- This part fills the cross-shaped gap between a small quadcopter's four rotor guards and carries its circuit boards and battery cradle.
- Datum: craft centre, underside of the guards at z = 0.
- Frame recess, open below, 4.8 deep: four arcs of radius 28.55 about x, y = ±33.6, closed by straight ends 42.2 from centre with 3.6 corner radii. The part is bonded there.
- Boards: four M2 socket screws from below, on the x and y axes 18.03 from centre, heads 3.8 × 2. Grommets, 4.6 across, rest at z = 3.6. The lower board is 31 square, turned 45°, underside at z = 4.8.
- The cradle bears flat at z = 0. At y = ±25.5 it has keys 7.6 wide and 1.8 high, in pairs 2.0 apart, and a 2.5 mm cable tie.
- Leads and a capacitor pass through the middle.
- Crash load from the cradle: 65 N along y, shared by both key pairs.
- 50 needed yearly.

Everything here stands on one plane, so the part prints flat in PETG without supports. The 4.2 mm screw sinks are short enough to bridge, but not as drawn: the 2.4 mm screw hole breaks each roof and leaves a 0.9 mm ledge whose inner edge would sag. Before printing, close each hole with one 0.2 mm layer, from z = 2.0 to 2.2, and drill it out afterwards. They are 2 mm deep, which keeps the heads flush and the cradle flat.

A 1.2 mm wall follows the recess with 0.2 mm for glue, and thickens to 2.2 mm round the boards. Its top outer edge is chamfered to lead it in. The middle stays open for leads and capacitor.

Four bars, 3.6 wide and 3 high, each cross one arm of the gap and carry a 6.4 mm seat that rises to 3.6 mm for the grommet.

Two more bars at y = ±25.5 take the cradle's keys. They are 1.6 mm wide, 0.2 mm clear of the keys on each side, and use the full 4.8 mm height. Each spans about 9.5 mm, so half the crash load gives 32.5 × 9.5/8 ÷ 2.05 mm³ = 19 MPa, well under PETG's strength of about 45 MPa.

The part in build123d (millimetres):

```python
"""Core."""

import math
from build123d import *

WHEELBASE = 95
MOTOR_XY = WHEELBASE / 2 / math.sqrt(2)
STACK_PITCH = 25.5  # whoop board pattern, M2, turned so that a corner points forward
STACK_R = STACK_PITCH / math.sqrt(2)
M2_CLEAR = 2.4
PRINT_PLAY = 0.2
RING_RI = 27.25
RING_RO = 29.75
BRIDGE_IN = 41
BRIDGE_SLOT_R = 2.4
BAR_Y = 25.5
BAR_W = 1.6
LINER_T, LINER_H, LINER_LEAD_IN = 1.2, 4.8, 0.3
RIB_T = 1  # the liner is this much thicker round the board stack
SEAT_D, SEAT_H, SEAT_BAR_L, SEAT_BAR_W, SEAT_BAR_H = 6.4, 3.6, 26, 3.6, 3
SEAT_SINK_D, SEAT_SINK = 4.2, 2  # the screw heads are sunk, clear of the battery
UP = (Align.CENTER, Align.CENTER, Align.MIN)


def well(grow):
    """The cross-shaped opening between the four rings and their bridges, grown by a wall."""
    with BuildSketch() as plan:
        Rectangle(2 * (BRIDGE_IN + grow), 2 * (BRIDGE_IN + grow))
        with GridLocations(2 * MOTOR_XY, 2 * MOTOR_XY, 2, 2):
            Circle(RING_RO - grow, mode=Mode.SUBTRACT)
        fillet(plan.vertices().filter_by(lambda v: max(abs(v.X), abs(v.Y)) > BRIDGE_IN - 1), BRIDGE_SLOT_R + grow)
    return plan.sketch


outside, middle, inside = (well(wall - PRINT_PLAY) for wall in (LINER_T, LINER_T / 2, 0))
rib = well(-PRINT_PLAY - RIB_T)
with BuildPart() as core:
    with BuildSketch():
        add(outside)
        add(inside, mode=Mode.SUBTRACT)
    extrude(amount=LINER_H)
    chamfer(core.faces().sort_by(Axis.Z)[-1].outer_wire().edges(), LINER_LEAD_IN)
    with BuildSketch():
        add(middle)
        add(rib, mode=Mode.SUBTRACT)
        Rectangle(2 * STACK_R, 2 * BAR_Y, mode=Mode.INTERSECT)
    extrude(amount=LINER_H)
    with BuildSketch():  # tie bars for the battery cradle
        with GridLocations(0, 2 * BAR_Y, 1, 2):
            Rectangle(2 * (MOTOR_XY - RING_RI), BAR_W)
        add(middle, mode=Mode.INTERSECT)
    extrude(amount=LINER_H)
    with BuildSketch():  # bars that carry the board stack
        with PolarLocations(STACK_R, 4):
            Rectangle(SEAT_BAR_W, SEAT_BAR_L)
        add(middle, mode=Mode.INTERSECT)
    extrude(amount=SEAT_BAR_H)
    with PolarLocations(STACK_R, 4):
        Cylinder(SEAT_D / 2, SEAT_H, align=UP)
        Cylinder(M2_CLEAR / 2, SEAT_H, align=UP, mode=Mode.SUBTRACT)
        Cylinder(SEAT_SINK_D / 2, SEAT_SINK, align=UP, mode=Mode.SUBTRACT)

result = core.part
```
